Design the front end of a robot's forearm shaft. It joins a 40 × 4 mm steel tube to the wrist fork and turns in the forearm's front bearing.

Measured back from the end face that the fork is screwed to:

- 0 to 16 mm: the fork's 60 mm bore. Eight M6 screws on a 44 mm circle come through the fork's wall.
- 19 to 27 mm: a lip seal for a 60 mm shaft.
- 31 to 41 mm: a ball bearing 60 × 78 × 10, pressed on from the front. Its outer ring floats.
- 76 mm: the tube's end. Tube and spindle become one piece for good.

Six motor leads, a bundle of 12 mm, pass through the middle. The bearing sees about 60 N m of bending at rest, and three times that in fast moves; torque peaks at 56 N m. Yearly need: 300.

A permanent joint to steel tube means welding, so the spindle is S355, turned from bar. Bearing seat, seal track and pilot are ground only after welding, because the heat moves them.

A 31.7 mm spigot, 12 mm long, centres in the tube's 32 mm bore and backs the weld. The shoulder is bevelled 3 by 4 mm so that the weld goes through the whole wall. The tube governs: 180 N m over 3,700 mm³ is 49 MPa.

The bearing seat is 60.01 mm and ends at a 63 mm collar, which takes the press force. From there to the front the diameter drops to 59.96, so the bearing slides over seal track and pilot without scraping them.

The front edge is a smooth cone from 56 to 59.96 mm over a length of 4 mm, which opens the seal's lip as the seal goes on. A 0.5 mm chamfer would start at 58.96 mm, and a free lip can be narrower than that, so the edge could cut or fold it. Behind the cone, 12 mm of pilot remain in the fork.

The 22 mm bore passes the leads and leaves 8 mm of metal inside the M6 threads, which are 16 mm deep.

CAD program (build123d, mm):

```python
"""Shaft spindle, along z. The face that the fork is screwed to lies at z = 466, the shaft tube's end at z = 390. TUBE_END belongs to the forearm's outer tube."""

import math
from typing import NamedTuple
from build123d import *

LEAD_IN = 0.5  # chamfer at the turned corners
PLAY = 0.04  # comes off the diameter of a spigot
K5 = 0.01  # goes onto the diameter of a ground bearing seat
PITCH = {3: 0.5, 4: 0.7, 5: 0.8, 6: 1, 8: 1.25, 10: 1.5, 12: 1.75}
UP = (Align.CENTER, Align.CENTER, Align.MIN)
DOWN = (Align.CENTER, Align.CENTER, Align.MAX)
CUT = Mode.SUBTRACT


def facing(way, x=0, y=0, z=0):
    """A place whose z points along the named axis. Its own x and y are y, z on an X face and x, z on a Y face; y is reversed on -X, +Y and -Z."""
    z_dir = {"X": Vector(1, 0, 0), "Y": Vector(0, 1, 0), "Z": Vector(0, 0, 1)}[way[1]] * (1 if way[0] == "+" else -1)
    return Plane((x, y, z), (0, 1, 0) if way[1] == "X" else (1, 0, 0), z_dir).location


def ring(circle, count, start=0):
    return [(circle / 2 * math.cos(a), circle / 2 * math.sin(a)) for a in (math.radians(start + 360 * k / count) for k in range(count))]


def outline(points, plane=Plane.XZ):
    """A polygon; a third number rounds its corner."""
    with BuildSketch(plane) as sketch:
        Polygon(*[p[:2] for p in points], align=None)
        for p in points:
            if len(p) > 2:
                fillet(sketch.vertices().sort_by_distance((*p[:2], 0))[0], p[2])
    return sketch.sketch


def spin(profile, at=Location(), mode=Mode.ADD):
    """Revolves a profile of (radius, height) about the z axis of a place."""
    return revolve(at * outline(profile), Axis(at), mode=mode)


def stepped(*steps):
    """The outside of a turned piece from (diameter, from, to), with a lead-in at each corner."""
    points = []
    for k, (d, start, end) in enumerate(steps):
        before, after = (steps[i][0] if 0 <= i < len(steps) else 0 for i in (k - 1, k + 1))
        points += [(d / 2 - LEAD_IN, start), (d / 2, start + LEAD_IN)] if d > before + 1.5 else [(d / 2, start)]
        points += [(d / 2, end - LEAD_IN), (d / 2 - LEAD_IN, end)] if d > after + 1.5 else [(d / 2, end)]
    return points


def bored(*steps):
    """The inside of a turned piece from (diameter, from, to), with a lead-in at each mouth and shoulder."""
    points = []
    for k, (d, start, end) in enumerate(steps):
        before, after = (steps[i][0] if 0 <= i < len(steps) else math.inf for i in (k - 1, k + 1))
        points += [(d / 2 + LEAD_IN, start), (d / 2, start + LEAD_IN)] if d < before - 1.5 else [(d / 2, start)]
        points += [(d / 2, end - LEAD_IN), (d / 2 + LEAD_IN, end)] if d < after - 1.5 else [(d / 2, end)]
    return points


class Turned(NamedTuple):
    """A round piece along z: steps (diameter, from, to) outside and inside."""
    outside: list
    inside: list = []


def turn(piece):
    ends = [(0, piece.outside[0][1]), (0, piece.outside[-1][2])]
    spin(stepped(*piece.outside) + (bored(*piece.inside) or ends)[::-1])


class Holes(NamedTuple):
    """A pattern of holes in a face, whose z points out of the metal. Depths count from that face."""
    at: Location
    spots: list
    d: float
    depth: float
    pitch: float = 0  # tapped
    seat: tuple = ()  # counterbore: diameter, depth, and how far above the face it starts
    through: bool = True
    reamed: bool = False

    @property
    def drilled(self):
        return self.depth if self.through else self.depth + 3 * self.pitch + self.reamed

    @property
    def drill_size(self):
        return round(self.d - self.pitch + 0.001, 1) if self.pitch else round(self.d - 0.2 * self.reamed, 2)

    def places(self, lift=0):
        """Where a screw's head bears, on a part as thick as lift."""
        return [self.at * Pos(x, y, lift - (self.seat[1] if self.seat else 0)) for x, y in self.spots]

    def threads(self):
        return [{"male": False, "d": self.d, "pitch": self.pitch, "from": tuple(p.position), "to": tuple((p * Pos(0, 0, -self.depth)).position)} for p in self.places()]


def tapped(at, spots, size, depth, through=False, pitch=0):
    return Holes(at, spots, size, depth, pitch or PITCH[size], through=through)


def drill(*patterns):
    for h in patterns:
        with Locations(*[h.at * Pos(x, y) for x, y in h.spots]):
            Cylinder(h.d / 2, h.depth, align=DOWN, mode=CUT)
            if h.drilled > h.depth:
                Cylinder(h.drill_size / 2, h.drilled, align=DOWN, mode=CUT)
        if h.seat:
            with Locations(*h.places()):
                Cylinder(h.seat[0] / 2, h.seat[1] + h.seat[2], align=UP, mode=CUT)


WIDE_BEARING = (60, 78, 10)
TUBE_END = 434
SPINDLE_END = 466
SPINDLE_SPOTS = ring(44, 8, 22.5)
SHAFT_TUBE, SHAFT_TUBE_X, SHAFT_SPIGOT = (40, 4), (-9, 390), (31.7, 12)
WELD_BEVEL = (3, 4)  # rise, length; the butt is TIG welded right through, with the spigot as backing
SPINDLE_X = 410
SPINDLE_BORE = 22
SEAL_CONE = (56, 4)  # diameter at the front edge, length; it opens the seal's lip, so it is left smooth
SPINDLE_SEAT = (WIDE_BEARING[0] + K5, TUBE_END + 1 - WIDE_BEARING[2], TUBE_END + 1)
SPINDLE = Turned([(SHAFT_SPIGOT[0], SHAFT_TUBE_X[1] - SHAFT_SPIGOT[1], SHAFT_TUBE_X[1]), (SHAFT_TUBE[0], SHAFT_TUBE_X[1], SPINDLE_X), (63, SPINDLE_X, SPINDLE_SEAT[1]), SPINDLE_SEAT,
                  (WIDE_BEARING[0] - PLAY, SPINDLE_SEAT[2], SPINDLE_END)], [(SPINDLE_BORE, SHAFT_TUBE_X[1] - SHAFT_SPIGOT[1], SPINDLE_END)])
SPINDLE_HOLES = tapped(facing("+Z", z=SPINDLE_END), SPINDLE_SPOTS, 6, 16)
piece = SPINDLE
holes = SPINDLE_HOLES
butt = SHAFT_TUBE_X[1]
way = 1

r, (rise, length) = SHAFT_TUBE[0] / 2, WELD_BEVEL
track, (tip, cone) = piece.outside[-1][0] / 2, SEAL_CONE
with BuildPart() as end:
    turn(piece)
    spin([(r - rise, butt), (r, butt), (r, butt + way * length)], mode=CUT)
    spin([(track, SPINDLE_END - cone), (track, SPINDLE_END), (tip / 2, SPINDLE_END)], mode=CUT)
    drill(holes)

result = end.part
```
